- Part of a lift truck's fixed mast: it connects a mast rail to the mast's rear wall, and a sliding pad of the moving frame runs on its inner face.
- Datum: the rail's rear face, and the top of the mast foot.
- The rear wall's front face is 236 behind the rail. The next side plate takes over at 1,888 above the foot.
- The pad is 76 wide and 50 high, greased plastic, centred 127 behind the rail. It runs from 78 above the foot up past the top joint.
- Worst case: the pad presses outward with 44 kN, at any height.
- The pad has 0.15 mm of play, so the face must be flat and smooth.
- 40 a year.

The pad's 44 kN falls almost midway between rail and wall, so the plate works as a short beam 236 mm wide. The bending moment is 44 x 127 x 109 / 236 = 2.6 kNm. Taking a strip of 50 + 236 mm to carry it, a 25.4 mm plate sees about 84 MPa. At half that thickness it would be about 335 MPa, close to the yield of S355.

So it is a rectangle of 25.4 mm S355, 236 x 1,888 mm, cut from plate and welded to rail, wall and foot. There isn't a hole or window in it, because the pad sweeps its height and would catch on any edge. The track is dressed smooth after welding and left bare for the grease.

The model, in CadQuery:

```python
"""Lower mast side."""

import cadquery as cq

T19 = 19.05
T25 = 25.4
SHIM = 1.52  # middle thickness of a shim; each is picked to suit at assembly
CLEAR = 45
FLOOR = CLEAR + T25
RAIL_BACK = -1700
FOOT = FLOOR + SHIM + T25
BOX_BACK = -1445
BOX_SPLIT = 1985

result = cq.Workplane("XY").box(
    BOX_BACK - T19 - RAIL_BACK, T25, BOX_SPLIT - FOOT, centered=(False, True, False)
)
```
